- Job: holds the upper magnet of the front catch on a drone's lift-off canopy.
- Datum: centre of the flat seat on the nose, z up. The lower magnet lies flush with this seat.
- Upper magnet: 6 mm across, 3 mm thick. It must touch the lower one when the canopy is shut, although formed canopies vary by a tenth or two.
- Canopy: thin polycarbonate. Its inner face is 5.2 mm above the datum on the axis and rises 0.19 mm for each mm aft. Its front edge is 4.8 mm ahead of the axis.
- The canopy tilts and slides as it is peeled off, so nothing may lock into the seat.
- Pull: about 8 N.
- Number: 150 a year, used from −10 to 40 °C.

The post has to fill a wedge-shaped gap and bring two magnets into contact. I print it in PA12 powder, which gives the sloping top without a tool. That top follows the canopy with a 0.3 mm bond line, so the post is about 4.8 mm high on its axis.

It is 9 mm across, which keeps it 0.3 mm behind the canopy's front edge. The 8 N pull spreads over 64 mm² of glue, or 0.13 MPa. The socket is 6.4 mm wide, leaving 0.2 mm round the magnet for glue and a wall of 1.3 mm. Its mouth is flared by 0.4 mm.

The foot stops 0.1 mm above the seat, so the magnets touch before the post does. Post and magnet are glued in with the canopy shut, so that the bond line takes up the canopy's scatter.

The socket's roof rests on the magnet, so the post can't sink. With a bond line of only 0.1 mm, a canopy that is 0.2 mm low would meet it 0.1 mm too soon, with no room left for glue. So the top lies 0.2 mm lower than that. The bond line is 0.3 mm, or 0.1 to 0.5 mm over the scatter, and needs a gap-filling glue.

The model, in FreeCAD:

```python
"""Front post."""

import math
import FreeCAD as App
import Part
from FreeCAD import Vector

NOSE_LENGTH = 62
POD_LENGTH = 270
POD_HALF_WIDTH = 45.5
PARTING = 40  # height at which canopy and belly meet
SHELL = 0.7  # least wall of the shells, formed from 1 mm sheet
DRAFT = 3.5
GLUE = 0.1  # least bond line
SCATTER = 0.2  # a formed canopy may lie this much too low
KEEL = 3  # the flat bottom stands this high on the wear strip
POD_ROWS = [
    (NOSE_LENGTH, 31, 29.5, 55, 75, 5.5, 8),
    (80, 33.5, 30.5, 61, 78.5, 3.5, 12),
    (95, 35.5, 31, 63.5, 81, KEEL, 15),
    (140, 40, 32.5, 65, 85.5, KEEL, 22),
    (170, 42.5, 33.5, 65, 87, KEEL, 27),
    (195, 44.5, 33, 65, 87, KEEL, 30),
    (220, POD_HALF_WIDTH, 30, 65, 86.5, KEEL, 31),
    (238, POD_HALF_WIDTH, 25.5, 64.5, 85, KEEL, 31),
    (249, 43.5, 22, 62, 83.5, 6, 27),
    (256, 39.5, 19.5, 59, 82.5, 11, 22),
    (262, 33, 18, 56, 81, 18, 16),
    (POD_LENGTH, 20, 15.5, 51, 79.5, 31, 6),
]
MAGNET_T = 3
POST_D = 9
POST_BORE = 6.4
FRONT_CATCH = (0, 66.8, 70)  # x, station and height of the canopy's seats
FRONT_PROUD = 0


def at(x, station, z):
    return Vector(x, -station, z)


def even(rows, count=48):
    """Rows at even steps, on curves that pass through the given ones and never overshoot them."""
    steps = [math.hypot(b[0] - a[0], max(abs(v - u) for u, v in zip(a[1:], b[1:]))) for a, b in zip(rows, rows[1:])]
    rates = [[(v - u) / h for u, v in zip(a, b)] for a, b, h in zip(rows, rows[1:], steps)]
    slopes = [rates[0], *([2 * p * q / (p + q) if p * q > 0 else 0 for p, q in zip(a, b)] for a, b in zip(rates, rates[1:])), rates[-1]]
    out = []
    for i in range(count):
        run, k = i * sum(steps) / (count - 1), 0
        while k < len(steps) - 1 and run > steps[k]:
            run, k = run - steps[k], k + 1
        t, h = run / steps[k], steps[k]
        out.append([(1 + 2 * t) * (1 - t) ** 2 * a + t * (1 - t) ** 2 * h * p + t * t * (3 - 2 * t) * b + t * t * (t - 1) * h * q
                    for a, b, p, q in zip(rows[k], rows[k + 1], slopes[k], slopes[k + 1])])
    return out


def poles(row, side):
    """Control points of half a section, from the rim to the centre line; side 1 is the canopy, -1 the belly."""
    _, wide, spine, shoulder, top, bottom, keel = row
    lean = math.tan(math.radians(DRAFT))
    if side < 0:
        deep = PARTING - bottom
        return [(wide, PARTING), (wide - 0.3 * deep * lean, PARTING - 0.3 * deep), (wide - deep * lean, PARTING - 0.75 * deep),
                (keel + 0.55 * (wide - keel), bottom), (keel, bottom), (keel / 2, bottom), (0, bottom)]
    high = shoulder - PARTING
    ledge = wide - high * lean - spine
    turn = min(0.55 * min(spine, top - shoulder), 12)
    return [(wide, PARTING), (wide - 0.45 * high * lean, PARTING + 0.45 * high), (spine + 0.9 * ledge + 0.3, shoulder - 0.2 * high),
            (spine + 0.45 * ledge, shoulder), (spine - 0.1, shoulder + 0.7), (spine - 0.5, shoulder + 3),
            (0.93 * spine - 0.7, top - turn), (0.45 * spine, top), (0, top)]


def sections(side, wall=0.0):
    """(station, control points) along the pod, lying a wall's thickness inside the skin."""
    rows = even(POD_ROWS)
    net = [poles(row, side) for row in rows]
    out = []
    for i, (row, points) in enumerate(zip(rows, net)):
        fore, aft = max(i - 1, 0), min(i + 1, len(rows) - 1)
        inner = []
        for k, (x, z) in enumerate(points):
            if k == 0 or z == points[-1][1]:
                normal = Vector(0, side, 0) if k else Vector(1, 0, 0)
            else:
                normal = Vector(side * (points[k + 1][1] - points[k - 1][1]), side * (points[k - 1][0] - points[k + 1][0]), 0)
                normal.normalize()
            taper = normal.dot(Vector(*net[aft][k], 0) - Vector(*net[fore][k], 0)) / (rows[aft][0] - rows[fore][0])
            depth = wall * math.hypot(1, taper)
            inner.append((x - depth * normal.x, z - depth * normal.y))
        out.append((row[0], inner))
    return out


def arch(station, points):
    """The curve from one rim to the other."""
    both = [at(x, station, z) for x, z in points] + [at(-x, station, z) for x, z in points[-2::-1]]
    knots = [float(i) for i in range(len(both) - 2)]
    mults = [4] + [1] * (len(knots) - 2) + [4]
    curve = Part.BSplineCurve()
    curve.buildFromPolesMultsKnots(both, mults, knots, False, 3)
    return curve


def skirted(curve, side, skirt):
    """An arch, carried on past the rim with its draft and closed."""
    flare = skirt * math.tan(math.radians(DRAFT))
    start, end = curve.StartPoint, curve.EndPoint
    corners = [end, end + Vector(-flare, 0, -side * skirt), start + Vector(flare, 0, -side * skirt), start]
    return Part.Wire([curve.toShape(), *(Part.makeLine(p, q) for p, q in zip(corners, corners[1:]))])


def room(side, wall=SHELL + GLUE, skirt=6):
    """The space inside canopy or belly."""
    wires = [skirted(arch(station, points), side, skirt) for station, points in sections(side, wall)]
    return Part.makeLoft(wires, True, False, False, 8)


seat = FRONT_CATCH
proud = FRONT_PROUD

part = Part.makeCylinder(POST_D / 2, 20, Vector(0, 0, GLUE))
part = part.common(room(1, SHELL + GLUE + SCATTER).translated(-at(*seat)))
part = part.cut(Part.makeCylinder(POST_BORE / 2, MAGNET_T + proud))
part = part.cut(Part.makeCone(POST_BORE / 2 + 0.4, POST_BORE / 2 - 0.1, 0.5, Vector(0, 0, GLUE)))

result = part
Part.show(result)
```
